The fixed part of a small drone motor bolts to the aircraft's arm and holds bearings and wound core. Heights count from the mounting face.

- Arm: four M2 screws on a 12 mm circle, 90° apart, entering 2.2 to 2.7 mm. A relief 6 mm across takes a 4 mm clip on the shaft.
- Two bearings, 2 x 5 x 2.5 mm, at heights 0.5 to 3.0 and 8.3 to 10.8. The lower one is pulled upward with 3 N.
- Core: 6.4 mm bore with a flat 3.05 mm from the axis, from 4.8 to 10.8. It brings 20.5 mN·m. From above, the flat lies 5° anticlockwise of the wire exit.
- Coils hang down to 3.3, between radii 3.6 and 6.5.
- Three wires in a sleeve under 4 mm across leave midway between two screws, 6.3 mm from the axis. Epoxy fills the opening round the sleeve from 0.6 to 3.1 and passes a pull on the wires to this part.
- An 18 mm rotor turns above 4.6.
- Cooling air must pass.
- 200,000 a year.

The two bearings must be in line with each other and with the core, so I turn the part from 6061-T6 bar and cut all three seats in one chucking. The lower seat is bored through a 4.4 mm step, and that step takes the 3 N pull.

The tube is 6.36 mm outside, which leaves 0.02 mm for glue. A flat on it clocks the core and takes the torque, about 21 N at its edge. A 6.8 mm shoulder sets the core's height.

The plate is 2.7 mm thick, equal to the longest screw entry, so a screw tip stays nearly 0.6 mm below the coils. Of the four milled windows, three pass air and one takes the wires and their epoxy. The 3.3 mm spokes between them leave 0.65 mm beside each thread.

A thin skirt rises to 4.4 mm, 0.2 mm short of the rotor. Two 0.6 mm rim grooves are cut to 15.8 mm diameter. The windows reach 16.3 mm, so the grooves open into them as air slits, except at the wires' window, where the epoxy closes them.

The part in build123d (millimetres):

```python
"""Base."""

from build123d import *

MOTOR_D = 18
EDGE = 0.15  # chamfer of the windows at the mounting face
SEAM = 0.1  # chamfer of the two outer rims
LEAD_IN = 0.15  # chamfer of the seats
GLUE = 0.02  # bond line
THREAD_D = 2
THREAD_MOUTH = 2.2
BEARING_D = 5
BEARING_W = 2.5
LOWER_BEARING_Z = 0.5
BASE_PLATE, SKIRT_TOP, SKIRT_BORE = 2.7, 4.4, 17
SLIT_Z, SLIT_W, SLIT_ROOT_D = (0.6, 1.7), 0.6, 15.8
MOUNT_CIRCLE, SPOKES, SPOKE_W, SPOKE_ANGLE = 12, 4, 3.3, 45
WINDOW_D, WINDOW_INNER_R, WINDOW_CORNER_R = 16.3, 4, 1
RECESS_D = 6
SEAT_D = BEARING_D - 0.01  # N7, a light press that leaves the balls their play; both seats are cut in one chucking
STEP_D = 4.4  # between the bearings
CORE_BORE = 6.4
TUBE_D = CORE_BORE - 2 * GLUE
FLAT_R = TUBE_D / 2 - 0.15  # a flat on the tube and in the core's bore clocks the stator and takes its torque
SHOULDER_D = 6.8  # the core stops on it with a bare ring, masked from the core's epoxy coat
RELIEF_W, RELIEF_DEPTH = 0.5, 0.1  # so that core and bearings reach their shoulders
CORE_H = 6
CORE_Z = 4.8
CORE_TOP = CORE_Z + CORE_H
TOOTH_ANGLE = 95
UPPER_BEARING_Z = CORE_TOP - BEARING_W
UP = (Align.CENTER, Align.CENTER, Align.MIN)
OUTWARD = (Align.MIN, Align.CENTER)


def window_sketch():
    """One window of the base, between spokes along +x and +y."""
    with BuildSketch() as window:
        Circle(WINDOW_D / 2)
        with Locations((SPOKE_W / 2, SPOKE_W / 2)):
            Rectangle(MOTOR_D, MOTOR_D, align=Align.MIN, mode=Mode.INTERSECT)
        fillet(window.vertices().sort_by_distance((0, 0, 0))[1:], WINDOW_CORNER_R)
        fillet(window.vertices().sort_by_distance((0, 0, 0))[0], WINDOW_INNER_R)
    return window.sketch


with BuildPart() as base:
    # Plate and skirt
    Cylinder(MOTOR_D / 2, SKIRT_TOP, align=UP)
    chamfer(base.edges().filter_by(GeomType.CIRCLE), SEAM)
    with Locations((0, 0, BASE_PLATE)):
        Cylinder(SKIRT_BORE / 2, SKIRT_TOP, align=UP, mode=Mode.SUBTRACT)
    # Windows
    with BuildSketch():
        with PolarLocations(0, SPOKES, SPOKE_ANGLE):
            add(window_sketch())
    extrude(amount=BASE_PLATE, mode=Mode.SUBTRACT)
    chamfer([e for w in base.faces().sort_by(Axis.Z)[0].inner_wires() for e in w.edges()], EDGE)
    # Rim grooves, which open into the windows as air slits
    with BuildSketch(Plane.XZ):
        with Locations(*[(SLIT_ROOT_D / 2, z) for z in SLIT_Z]):
            Rectangle(MOTOR_D, SLIT_W, align=Align.MIN)
    revolve(axis=Axis.Z, mode=Mode.SUBTRACT)
    # Bearing tube with the core's shoulder
    Cylinder(SHOULDER_D / 2, CORE_Z, align=UP)
    Cylinder(TUBE_D / 2, CORE_TOP, align=UP)
    with BuildSketch(Plane.XZ):
        with Locations((TUBE_D / 2 - RELIEF_DEPTH, CORE_Z)):
            Rectangle(RELIEF_W, RELIEF_W, align=Align.MIN)
    revolve(axis=Axis.Z, mode=Mode.SUBTRACT)
    Cylinder(STEP_D / 2, CORE_TOP, align=UP, mode=Mode.SUBTRACT)
    with Locations((0, 0, CORE_TOP)):
        Hole(SEAT_D / 2, BEARING_W)
    chamfer(base.faces().sort_by(Axis.Z)[-1].edges(), LEAD_IN)
    with BuildSketch(Plane.XY.offset(CORE_Z)):
        with PolarLocations(FLAT_R, 1, TOOTH_ANGLE):
            Rectangle(TUBE_D, TUBE_D, align=OUTWARD)
    extrude(amount=CORE_H, mode=Mode.SUBTRACT)
    with Locations((0, 0, UPPER_BEARING_Z), (0, 0, LOWER_BEARING_Z + BEARING_W - RELIEF_W)):
        Cylinder(SEAT_D / 2 + RELIEF_DEPTH, RELIEF_W, align=UP, mode=Mode.SUBTRACT)
    # Lower seat and mounting threads
    with Locations(Plane.YX):
        CounterSinkHole(SEAT_D / 2, RECESS_D / 2, LOWER_BEARING_Z + BEARING_W, 90)
        with PolarLocations(MOUNT_CIRCLE / 2, SPOKES, SPOKE_ANGLE):
            CounterSinkHole(THREAD_D / 2, THREAD_MOUTH / 2, BASE_PLATE, 90)

result = base.part
```
